A toy cat shows one of three faces by lighting one of three clear plates. Your frame holds the plates, keeps each plate's light to itself, and ties the head's halves together.

Datum: neck axis, X left, Y up, Z forward. The plates are 60 x 51 mm at most, centred at Y 5, 1.8 thick on 0.3 mm pips, and stacked up to a mask, 63 x 54, whose back is at Z 29. Each has a leg 34 wide and 1.8 thick reaching back to Z 8.8, at Y −12.4, −16 and −19.6 from the rearmost plate forward. The lamp board's front is at Z 7.4, with holes at (±23, −14) and (±23, 24).

The front shell's bosses end at Z 12, at (±27, −27) and (0, 43.6). The rear shell's screws arrive at (±36, −10) and (±36, 16), joint at Z 2.4. Tapping screws 2.6 x 8 join you to both shells, and 2 x 6 hold the lamp board. A 90 N pull on an ear goes through you. Yearly need: 100,000.

Stray light would show two faces at once, so the frame is black ABS and each leg runs in its own slot. The slots are 34.5 x 2.1 mm at the lamps and widen forward with the draft. That leaves 1.1 to 1.5 mm of black wall between neighbours. The comb starts 0.2 mm in front of the board, so little light gets round its end.

The plates drop into a recess 6.35 mm deep, which takes three plates with their pips and 0.05 mm to spare under the mask. A flange 1.6 mm thick round the box reaches the three front bosses and carries four posts toward the rear shell. An ear's pull therefore passes from front shell to rear through solid screw joints, and not through plates or mask.

Injection moulding forms box, comb and posts in one piece, and all of them draw along Z. The foremost plate's slot has its lower side outside the recess's wall. If it stopped 1 mm above the recess's floor, at Z 23.65, a ledge of 0.24 mm would trap the core. So it runs on, still widening, through the front edge at Z 29; 1.1 mm of wall is left beside it there.

The part in CadQuery (millimetres):

```python
"""Light frame. A black box for the face plates; its slots keep each row of lamps to its own plate."""

import math
import cadquery as cq

BOSS_DRAFT = 0.7  # degrees
THIN = 1.6  # flange, and floor under the plates
PILOT_D = 2.1
CLEAR_D = 2.8
BOSS_D = 5.4
SMALL_PILOT = 1.6
FRAME_Z, FRAME_DEEP, FACE_Y, FACE_SIZE, FACE_CORNER, FRAME_WALL = 12, 17, 5, (63, 54), 14, 1.4  # the box that holds the face plates
PLATE_THICK = 1.8
PLATE_GAP = 0.3
GUIDE_W = 34
GUIDE_PITCH = 3.6
FRAME_SCREWS = [(-27, -27), (27, -27), (0, 43.6)]
HEAD_SCREWS, HEAD_JOINT = [(36, -10), (36, 16), (-36, 16), (-36, -10)], 2.4
FACE_BOARD_Z = 7.4
FACE_HOLES = [(x, y) for x in (-23, 23) for y in (-19, 19)]


def tan(angle):
    return math.tan(math.radians(angle))


PLATE_FLOOR = FRAME_Z + FRAME_DEEP - 0.05 - 3 * (PLATE_THICK + PLATE_GAP)
GUIDE_YS = [FACE_Y - FACE_SIZE[1] / 2 + FRAME_WALL + 0.1 + PLATE_THICK / 2 + k * GUIDE_PITCH for k in (2, 1, 0)]  # middles of the legs, from the rearmost plate


def pegs(points, tip, root, r, draft=BOSS_DRAFT):
    """Round bosses or core pins up along Z: radius r at the tip, wider toward the root."""
    long = root - tip
    cone = cq.Solid.makeCone(r, r + long * tan(draft), long)
    return cq.Workplane(origin=(0, 0, tip)).pushPoints(points).eachpoint(lambda loc: cone.moved(loc), True)


def outline(corners, grow=0, z=0):
    """A closed line drawn anticlockwise round circles (x, y, r)."""
    corners, lines = [(cq.Vector(x, y), r + grow) for x, y, r in corners], []
    for (a, ra), (b, rb) in zip(corners, corners[1:] + corners[:1]):
        way = math.atan2((b - a).y, (b - a).x) - math.acos((ra - rb) / (b - a).Length)
        out = cq.Vector(math.cos(way), math.sin(way))
        lines.append((a + out * ra, b + out * rb))
    start = lines[0][0]
    line = cq.Workplane(origin=(0, 0, z)).moveTo(start.x, start.y)
    for (_, q), (r, _) in zip(lines, lines[1:] + lines[:1]):
        line = line.lineTo(q.x, q.y).tangentArcPoint((r.x, r.y), relative=False)
    return line.close()


def pad(corners, tip, root, grow=0):
    """A drafted prism along Z: the outline at its tip, wider toward its root."""
    wider = grow + abs(root - tip) * tan(BOSS_DRAFT)
    wires = [outline(corners, grow, tip).val(), outline(corners, wider, root).val()]
    return cq.Workplane(obj=cq.Solid.makeLoft(wires, True))


def oblong(x0, x1, y0, y1, r=1):
    return [(x0 + r, y0 + r, r), (x1 - r, y0 + r, r), (x1 - r, y1 - r, r), (x0 + r, y1 - r, r)]


def centred(width, length, r=1, at=(0, 0)):
    return oblong(at[0] - width / 2, at[0] + width / 2, at[1] - length / 2, at[1] + length / 2, r)


def pilots(points, face, end, d=PILOT_D):
    """Cored holes, d across at their mouths in the face."""
    return pegs(points, face - 0.5, end, d / 2, -BOSS_DRAFT)


face_line = centred(*FACE_SIZE, FACE_CORNER, (0, FACE_Y))
face_holes = [(x, FACE_Y + y) for x, y in FACE_HOLES]

back, front = FRAME_Z - THIN, FRAME_Z + FRAME_DEEP
left, right, top = [(x, y, 3) for x, y in FRAME_SCREWS]
posts, corners = [(x, y, 3.4) for x, y in HEAD_SCREWS], [(x, y, r + 1) for x, y, r in face_line[2:]]
slots = [centred(GUIDE_W + 0.5, PLATE_THICK + 0.3, 0.3, (0, y)) for y in GUIDE_YS]
comb = pad(
    oblong(-GUIDE_W / 2, GUIDE_W / 2, GUIDE_YS[2] - PLATE_THICK / 2, GUIDE_YS[0] + PLATE_THICK / 2, 0.3),
    FACE_BOARD_Z + 0.2,
    PLATE_FLOOR - 0.5,
    FRAME_WALL,
)
plate_recess = pad(face_line, PLATE_FLOOR, front + 1, -FRAME_WALL)

frame = (
    outline([left, right, *posts[:2], corners[0], top, corners[1], *posts[2:]], z=back)
    .extrude(THIN)
    .union(pad(face_line, front, FRAME_Z))
    .cut(plate_recess)
    .cut(pad(face_line, PLATE_FLOOR - THIN, back - 1, -THIN))
    .union(comb)
    .union(pegs(HEAD_SCREWS, HEAD_JOINT, back, BOSS_D / 2))
    .union(pegs(face_holes, FACE_BOARD_Z, PLATE_FLOOR - 0.5, 2.1))
)
for slot in slots:
    frame = frame.cut(pad(slot, FACE_BOARD_Z, front + 1))  # through the front edge, so that no ledge traps the foremost one's core
frame = (
    frame.cut(pilots(HEAD_SCREWS, HEAD_JOINT, FRAME_Z - 0.5))
    .cut(pilots(face_holes, FACE_BOARD_Z, FRAME_Z + 1.5, SMALL_PILOT))
    .cut(cq.Workplane().pushPoints(FRAME_SCREWS).circle(CLEAR_D / 2).extrude(20))
)

result = frame
```
